Both ends of every cord sheath on this force-feedback device need an end fitting, and one design must serve both.

The sheath is 4 mm outside. Its 1.9 mm liner, with the cord inside, must run straight on through the fitting. Take the seating face as datum. At the hand, the fitting enters an M5 thread 10.2 mm deep; the face round it is 11 mm wide and reaches 5.2 mm from the axis on its nearest side. At the desk it first passes a loose 2 mm wall with a 5.5 mm hole, then enters an M5 thread 8 mm deep, and it must clamp that wall.

The cord's pull pushes the sheath into the fitting with up to 50 N. Now and then somebody will also tug the sheath outward. A shrink boot will cover the joint. Budget for 50 a year.

Thrust is the working load and a tug the rare one, so they get separate features. The sheath bottoms in a 4.1 mm bore, which takes the push directly. A crimp then squeezes the bore to 3.7 mm over part of its length and bites into the jacket against tugs.

The fitting is turned from 8 mm hexagon bar, so the spanner flats need no milling. They measure 9.2 mm over the corners and fit the seat at the hand. I use 6061: it is light, and a barrel wall of 0.65 mm closes easily in a hand crimper.

The M5 thread reaches 9 mm past the hexagon. That stays short of the 10.2 mm hole at the hand, and behind the 2 mm wall it still enters 7 mm. A relief 1.6 mm long under the hexagon lets it seat flat. A 2 mm hole carries the liner through, and the 5.4 mm barrel gives the boot something to grip.

CAD program (CadQuery, mm):

```python
"""Ferrule. The sheath bottoms in the barrel, which is crimped into its jacket; liner and tendon run on through the thread."""

import math
import cadquery as cq

LINER_HOLE = 2
FERRULE_HEX, FERRULE_HEX_L = 8, 2.5
FERRULE_THREAD = 5
FERRULE_THREAD_L = 9
FERRULE_NECK = 3.8
FERRULE_RELIEF = 1.6
FERRULE_D = 5.4
FERRULE_L = 14
FERRULE_BORE, CRIMP_Z, CRIMP_BORE = 4.1, (6, 11), 3.7


def drilled(d, depth, lead_in):
    """The room that a drill leaves from the barrel's mouth down, ending in the drill's cone."""
    r, top = d / 2, FERRULE_L
    return turned([(0, top), (r + lead_in, top), (r, top - lead_in), (r, top - depth),
                   (0, top - depth - r / math.tan(math.radians(59)))])


def turned(outline):
    """Revolves an outline of (radius, z) about z."""
    return cq.Workplane("XZ").polyline(outline).close().revolve(360, (0, 0), (0, 1))


def ferrule_outline():
    r, neck, barrel = FERRULE_THREAD / 2, FERRULE_NECK / 2, FERRULE_D / 2
    return [(neck, -FERRULE_THREAD_L), (r, 0.6 - FERRULE_THREAD_L), (r, -FERRULE_RELIEF), (neck, -FERRULE_RELIEF), (neck, FERRULE_HEX_L),
            (barrel, FERRULE_HEX_L), (barrel, FERRULE_L - 0.2), (barrel - 0.2, FERRULE_L)]


crimped = True

part = (
    turned([(0, -FERRULE_THREAD_L), *ferrule_outline(), (0, FERRULE_L)])
    .union(cq.Workplane("XY").polygon(6, 2 * FERRULE_HEX / math.sqrt(3)).extrude(FERRULE_HEX_L))
    .faces(">Z").workplane().hole(LINER_HOLE)
    .cut(drilled(FERRULE_BORE, FERRULE_L - FERRULE_HEX_L, lead_in=0.2))
)

if crimped:
    (z0, z1), waist = CRIMP_Z, math.sqrt(FERRULE_D**2 - FERRULE_BORE**2 + CRIMP_BORE**2)

    def squeezed(d, less):
        return [(d / 2, z0), (less / 2, z0 + 0.5), (less / 2, z1 - 0.5), (d / 2, z1)]

    part = part.union(turned(squeezed(FERRULE_BORE, CRIMP_BORE))).cut(turned(squeezed(FERRULE_D, waist)))

result = part
```
